The lower half of a throwaway sample-cleaning cartridge has to hold a 6 mm high bed of 45 µm powder between two soft porous discs, each 9.35 × 1 mm, and drain through a male Luer slip cone (ISO 80369-7: 6% taper, 3.925 to 3.990 mm at the end, at least 7.5 mm long). Measured up from that end, the upper disc's top lies at 17.3 mm, and the cap pressed on above it has a sealing plug 9.38 mm across at 17.75 mm, widening 0.5° a side, a stop face at 22.1 mm, and a 12.5 mm lip whose upper face, 30° to the axis, opens to a 13.1 mm groove at 21.3 mm. It sees water and alcohols at 10 bar, a 68 N pull from the cap and 35 N on the outlet; the powder should stay visible, and we need 500,000 a year.

Unpigmented medical polypropylene stands the alcohols and shows the powder; at this volume it is injection moulded.

The bore matches the plug's 0.5° and is 0.1 mm smaller, so the plug seals. Above 18.6 mm it flares to 9.8 mm to let the plug in. The same draft squeezes the lower disc by 0.2 mm and the upper by 0.1 mm.

The disc stack puts the floor at 9.3 mm. A 0.7 mm corner radius pinches the lower disc's rim. Inside that closed ring the floor falls 0.3 mm to the outlet, and six ribs carry the disc so that its face drains.

A 13.1 mm bead catches the lip by 0.3 mm, with a matching 30° underside and a cone on top that spreads the lip.

The wall beside the packing is at least 1.3 mm: 1 MPa × 4.57 / 1.32 = 3.5 MPa. The outlet narrows from 2.4 to 2.2 mm, so the core draws upward. The gate sits at 19.1 mm, between seal and bead.

The part in CadQuery (millimetres):

```python
"""Body."""

from math import radians, tan
import cadquery as cq

LUER_TAPER = 0.06  # on the diameter
TIP_D = 3.96  # male cone, at its end
LUER_EDGE_R = 0.2
CORNER_R = 0.3
BLEND_R = 0.5
LEAD_IN = 0.3  # at the bore's mouth
DRAFT = 0.5  # of the bore
RIBS = 6  # under the lower frit
RIB_T = 0.6
TIP_L = 7.8
OUTLET_D = 2.2
OUTLET_TOP_D = 2.4
FLOOR_Z = 7.9  # at the wall; the underside falls toward the tip
CUP_D = 11.7  # at the floor
CUP_DRAFT = 1.3
BORE_D = 9.2  # halfway up the bed
SEAL_Z = 18.6  # top of the band in which the cap's plug seals
MOUTH_D = 9.8  # the bore flares above the seal
RIM_Z = 22.1
SEAT_Z = 9.3
SEAT_R = 0.7  # between floor and wall; the lower frit's porous rim is pinched tight in it
LEDGE_W = 0.8  # from the wall: a closed ring under that rim
SUMP_DEPTH = 0.3  # the floor falls from the ledge to the outlet
FLOOR_RIB_DRAFT = 30
GATE_Z = 19.1
GATE_D = 0.9
GATE_PIP = 0.15
BEAD_D = 13.1
BEAD_Z = 21.3  # lower edge of its crest
BEAD_LAND = 0.25
BEAD_TOP_D = 12.4  # where its lead-in cone starts
CATCH_ANGLE = 30  # of the holding faces, from the axis; they draw the cap down onto the rim without play
SNAP_R = 0.2  # on the bead's crest
FRIT_T = 1.0
BED_H = 6.0
BED_Z = SEAT_Z + FRIT_T
BED_MID = BED_Z + BED_H / 2


def slope(degrees):
    return tan(radians(degrees))


def cup_r(z):
    """Outside radius of the cup at height z."""
    return CUP_D / 2 + (z - FLOOR_Z) * slope(CUP_DRAFT)


def bore_r(z):
    """Radius of the bore at height z."""
    return BORE_D / 2 + (z - BED_MID) * slope(DRAFT)


def catch_z(r):
    """Height of the snap's holding faces at radius r."""
    return BEAD_Z - (BEAD_D / 2 - r) / slope(CATCH_ANGLE)


ledge_r, neck_r = bore_r(SEAT_Z) - LEDGE_W, cup_r(BEAD_Z)
tip_end, tip_root = (TIP_D / 2, 0), ((TIP_D + LUER_TAPER * TIP_L) / 2, TIP_L)
heel, neck = (CUP_D / 2, FLOOR_Z), (neck_r, catch_z(neck_r))
bead_foot, crest, bead_top = (BEAD_D / 2, BEAD_Z), (BEAD_D / 2, BEAD_Z + BEAD_LAND), (BEAD_TOP_D / 2, RIM_Z)
bore_foot, drain = (bore_r(SEAT_Z), SEAT_Z), (OUTLET_TOP_D / 2, SEAT_Z - SUMP_DEPTH)
section = cq.Sketch().polygon([
    (OUTLET_D / 2, 0), tip_end, tip_root,  # male Luer cone, ISO 80369-7
    heel, neck,  # cup
    bead_foot, crest, bead_top,  # snap bead
    (MOUTH_D / 2 + LEAD_IN, RIM_Z), (MOUTH_D / 2, RIM_Z - LEAD_IN),  # mouth
    (bore_r(SEAL_Z), SEAL_Z), bore_foot,  # bore
    (ledge_r, SEAT_Z), drain,  # ledge and sump
    (OUTLET_D / 2, 0),
])
for (r, z), radius in (
    (tip_end, LUER_EDGE_R),
    (tip_root, CORNER_R), (neck, CORNER_R), (bead_top, CORNER_R), (drain, CORNER_R),
    (bead_foot, SNAP_R), (crest, SNAP_R),
    (heel, BLEND_R),
    (bore_foot, SEAT_R),
):
    section.reset().vertices(cq.selectors.NearestToPointSelector((r, z, 0))).fillet(radius)
section.reset()
body = cq.Workplane("XZ").placeSketch(section).revolve(360, (0, 0, 0), (0, 1, 0))

# Ribs carry the lower frit over the sump, so that its face drains
start_r = OUTLET_TOP_D / 2 + CORNER_R
rib_h = SUMP_DEPTH + CORNER_R / 2
spread = 2 * rib_h * slope(FLOOR_RIB_DRAFT)  # the ribs widen toward their foot
ribs = (
    cq.Workplane("XY", origin=(0, 0, SEAT_Z - rib_h))
    .polarArray((start_r + ledge_r) / 2, 0, 360, RIBS)
    .rect(ledge_r - start_r + spread, RIB_T + spread)
    .extrude(rib_h, taper=FLOOR_RIB_DRAFT)
)

# Gate pip, clear of snap and seal; as moulded, a stub of the gate stands beyond it, level with the bead
pip = (
    cq.Workplane("YZ", origin=(-cup_r(GATE_Z), 0, GATE_Z))
    .circle(GATE_D / 2)
    .extrude(GATE_PIP, both=True)
)

result = body.union(ribs).union(pip)
```
